Four identical poles of a magnet platter, 2400 a year, do two jobs: with the platter down they feed flux into steel strips, and with it up they must hang on to a steel plate above. Heights are from the sole, Y along the pole.

- Below: a strip head, 5.2 wide.
- At both sides: magnets 28 or 40 long, 2.1 from the pole's mid-plane, between heights 1.05 and 8.05. They must be held from below.
- Above: a carrier 27.9 wide in Y, up to 15.6. Its groove is 4.2 wide with the roof at 8.9, and M2.5 screws at Y = ±11.5 reach down to 4.8.
- The plate is at 17 when the platter is up. Keep at least 1 mm of air.
- Guide walls are at |Y| = 20.7, with 0.5 mm wear strips to be bonded to the pole's ends.
- Near the axis a rubber ring, 14.4 in diameter, lands at height 8.1.

The pull on each is 197 N.

The carrier blocks the way to the plate above, so the pole reaches up past both sides of it. I mill a 28 mm notch into a bar 15.6 high and 40 mm long, 40.6 at the foot. The carrier fits in with 0.05 mm at each side, and two ears, each 6 mm long, stop 1.4 mm short of the plate. That gap is close enough to attract and leaves room for tolerances.

Mild steel carries the flux; the piece is ground and nickel-plated. It is 4.1 mm thick with rounded corners that lead the magnets in. The 5.2 mm foot, 1 mm high, matches the strip's head and holds the magnets from below.

The ends at |Y| = 20 plus a 0.5 mm wear strip leave 0.2 mm to the guide wall. The strips go above the foot, which stands out 0.3 mm at each end. In the notch the pole sits at 8.9 in the carrier's groove, with two M2.5 threads 4.9 deep. The middle 15.4 mm is relieved to 8.1 for the rubber ring. Only two of the four places need that, but one pattern serves all.

The model, in build123d:

```python
"""Long pole. Its two ears straddle the carrier and reach up toward the steel plate above"""

import math
from build123d import *

LEAD_IN = 0.3  # chamfer at the mouths of holes and on pilots
PLAY = 0.1  # across a pilot or a bonded seat
PITCH = {2.5: 0.45, 4: 0.7, 5: 0.8, 6: 1, 8: 1.25}
TAP_RUNOUT = 1.7  # pitches of drilled hole under a thread
POLE_PITCH = 7.7
STRIP_HEAD_W = 5.2
SMALL_D = 2.5
MAGNET_T, MAGNET_H = 3.5, 7
LONG_L, SHORT_L = 40, 28  # the pole and its notch; the magnets come in the same two lengths
POLE_T, POLE_R = POLE_PITCH - MAGNET_T - PLAY, 0.5
FOOT_W, FOOT_L, FOOT_H = STRIP_HEAD_W, 40.6, 1
PLATTER_H, CARRIER_Z, POLE_SEAT_H = 15.6, FOOT_H + MAGNET_H + PLAY, 0.8
POLE_H = CARRIER_Z + POLE_SEAT_H
POLE_SCREW_Y = 11.5
POLE_THREAD_L = 4.9
CHAMBER_D = 15.4
UP = (Align.CENTER, Align.CENTER, Align.MIN)
DOWN = (Align.CENTER, Align.CENTER, Align.MAX)


def tap_drill(d):
    return round(d - PITCH[d] + 0.01, 1)


def tap_drill_depth(d, depth):
    return depth + TAP_RUNOUT * PITCH[d]


def bore(d, depth, mouth=None, angle=90):
    """A hole down from the current places, with a chamfered mouth of that diameter."""
    Cylinder(d / 2, depth, align=DOWN, mode=Mode.SUBTRACT)
    if mouth:
        Cone(d / 2, mouth / 2, (mouth - d) / 2 / math.tan(math.radians(angle / 2)), align=DOWN, mode=Mode.SUBTRACT)


def tapped_hole(d, depth, drilled=None):
    bore(d, depth, d + 2 * LEAD_IN)
    bore(tap_drill(d), drilled or tap_drill_depth(d, depth))


def foot_section(outer=False):
    """The foot's outline; outer=True, not used here, leaves a lip on one side only."""
    width = (FOOT_W + POLE_T) / 2 if outer else FOOT_W
    with BuildSketch() as section, Locations(((width - FOOT_W) / 2, 0)):
        RectangleRounded(width, FOOT_L, POLE_R)
    return section.sketch


def pole_section(length):
    """Its round corners lead the magnets in."""
    with BuildSketch() as section:
        RectangleRounded(POLE_T, length, POLE_R)
    return section.sketch


def pole_threads():
    with Locations((0, POLE_SCREW_Y, POLE_H), (0, -POLE_SCREW_Y, POLE_H)):
        tapped_hole(SMALL_D, POLE_THREAD_L)


def buffer_seat():
    with Locations((0, 0, CARRIER_Z)):
        Box(FOOT_W, CHAMBER_D, POLE_SEAT_H, align=UP, mode=Mode.SUBTRACT)


with BuildPart() as pole:
    extrude(foot_section(), FOOT_H)
    extrude(pole_section(LONG_L), PLATTER_H)
    with Locations((0, 0, POLE_H)):
        Box(FOOT_W, SHORT_L, PLATTER_H, align=UP, mode=Mode.SUBTRACT)
    buffer_seat()
    pole_threads()

result = pole.part
```
